On a small rover's wheel, this part closes the outer side: it presses the foam tyre against the hub and passes the drive torque into the wheel. Datum: the wheel's axis.

- Tyre: foam, with a round recess 51 mm across and 3 deep for this part, and a 29 mm bore.
- Four M3 screws on a 39 mm circle. Behind each stands a 6 mm sleeve that sets the clamping distance.
- Drive shaft: a 7 mm square with its corners turned to 9 mm. Its shoulder and the head of its end screw are 1.8 mm apart.
- The shaft must stay loose, sideways and endways, so that no blow reaches the gearbox.
- Torque: 0.6 N m at peak, both ways.
- Nothing but screw heads may stand outside the tyre's face.
- Four a year; dust and sun. Low mass matters.

Everything this part does can be done by a flat sheet, so it is laser-cut from 1.52 mm 5052-H32 and tumbled to take off the sharp edges. No bend is needed. That thickness leaves the shaft about 0.3 mm of end play between shoulder and screw head.

The middle hole is a 7.3 mm square, 0.3 larger than the shaft's. Its corners have a 1 mm radius and still clear the shaft's turned corners. At 0.6 N m the square turns about 3 degrees in its play, then pushes at four places, 2.63 mm off centre, with about 57 N each, which is little for this sheet.

At 48 mm across, the disc drops into the 51 mm recess and presses on the foam well outside its bore. The screw holes are 3.2 mm, with 2.9 mm of metal left to the rim.

Four 10 mm windows between the screws save mass. The spokes between them are more than 8 mm wide.

CAD program (build123d, mm):

```python
"""Hub disc."""

from build123d import *

SHEET = 1.52
DISC_D, WHEEL_SCREWS, SCREW_CIRCLE_R = 48, 4, 19.5
WINDOW_D, WINDOW_CIRCLE_R = 10, 13
SLEEVE_BORE = 3.2
SQUARE = 7
SQUARE_PLAY = 0.3

with BuildPart() as disc:
    with BuildSketch():
        Circle(DISC_D / 2)
        with PolarLocations(WINDOW_CIRCLE_R, WHEEL_SCREWS, 45):
            Circle(WINDOW_D / 2, mode=Mode.SUBTRACT)
        RectangleRounded(SQUARE + SQUARE_PLAY, SQUARE + SQUARE_PLAY, 1, mode=Mode.SUBTRACT)  # takes the drive
    extrude(amount=SHEET)
    with PolarLocations(SCREW_CIRCLE_R, WHEEL_SCREWS):
        Hole(SLEEVE_BORE / 2)

result = disc.part
```
